A teller opens the drawer of an oak ballot box with finger and thumb, and may pull with 50 N if it sticks. The handle must also bear 100 N straight down, from a hand that leans on it. The handle mounts at the middle of the drawer's flat face, in an 8 mm hole through a board 11 mm thick; nothing may stand out on the board's inner side. It may stand out up to 40 mm from the face and be up to 40 mm across. The box is used indoors and 200 handles are wanted a year.

Finger and thumb need something to hook behind. The head is a bun 17 mm across, and the waist behind it narrows to about 9.3 mm, which gives nearly 4 mm of hold all round. The whole knob stands out 17 mm.

It is oak, stained dark, turned on a CNC lathe from round bar with the grain along the axis, so the pull runs along the fibres. The waist is a curve of about 1.8 mm radius that a small round tool can cut. A 1 mm ring and a foot 15 mm across finish the shape. The flat foot seats on the drawer's face and covers the edge of the hole.

The tenon is 7.9 mm across, 0.1 mm under the hole for glue, and 10 mm long, so it ends 1 mm inside the board. At 50 N the glue carries 50 / (π × 7.9 × 10) = 0.2 MPa and the tenon itself about 1 MPa. The hand that leans on it asks more: 100 N at the knob's very end, 17 mm out, bends the tenon at the face with 100 × 17 / (π × 7.9³ / 32) = 35 MPa. Sound oak breaks at about 90 MPa along the grain, so it holds.

The model, in CadQuery:

```python
"""Knob."""

import math

import cadquery as cq

KNOB_L, DOME_R, DOME_ANGLE, RIM_R, RIM_ANGLE = 17, 12, 32, 4.5, 125
ROSE_R, ROSE_H, ROSE_TOP_R, ROSE_ROUND = 7.5, 3, 5.5, 4
BAND_L = 1  # the turned ring between rose and waist
TENON_D, TENON_L, TENON_FIT = 8, 10, 0.1


def arc_point(center, radius, angle):
    """Point on a circle, angle in degrees from the x axis."""
    a = math.radians(angle)
    return (center[0] + radius * math.cos(a), center[1] + radius * math.sin(a))


def knob_section():
    """Half section: radius along x, axis along y."""
    tenon_r = (TENON_D - TENON_FIT) / 2
    dome_center = (0, KNOB_L - DOME_R)
    rim_start = 90 - DOME_ANGLE
    rim_center = arc_point(dome_center, DOME_R - RIM_R, rim_start)
    return (
        cq.Workplane("XZ")
        .moveTo(0, KNOB_L)
        # dome
        .threePointArc(
            arc_point(dome_center, DOME_R, 90 - DOME_ANGLE / 2),
            arc_point(dome_center, DOME_R, rim_start),
        )
        # rim
        .threePointArc(
            arc_point(rim_center, RIM_R, rim_start - RIM_ANGLE / 2),
            arc_point(rim_center, RIM_R, rim_start - RIM_ANGLE),
        )
        # waist
        .tangentArcPoint((ROSE_TOP_R, ROSE_H + BAND_L), relative=False)
        .lineTo(ROSE_TOP_R, ROSE_H)
        .radiusArc((ROSE_R, 0), ROSE_ROUND)
        .lineTo(tenon_r, 0)
        .lineTo(tenon_r, -TENON_L)
        .lineTo(0, -TENON_L)
        .close()
    )


knob = knob_section().revolve(360, (0, 0, 0), (0, 1, 0))

result = knob
```
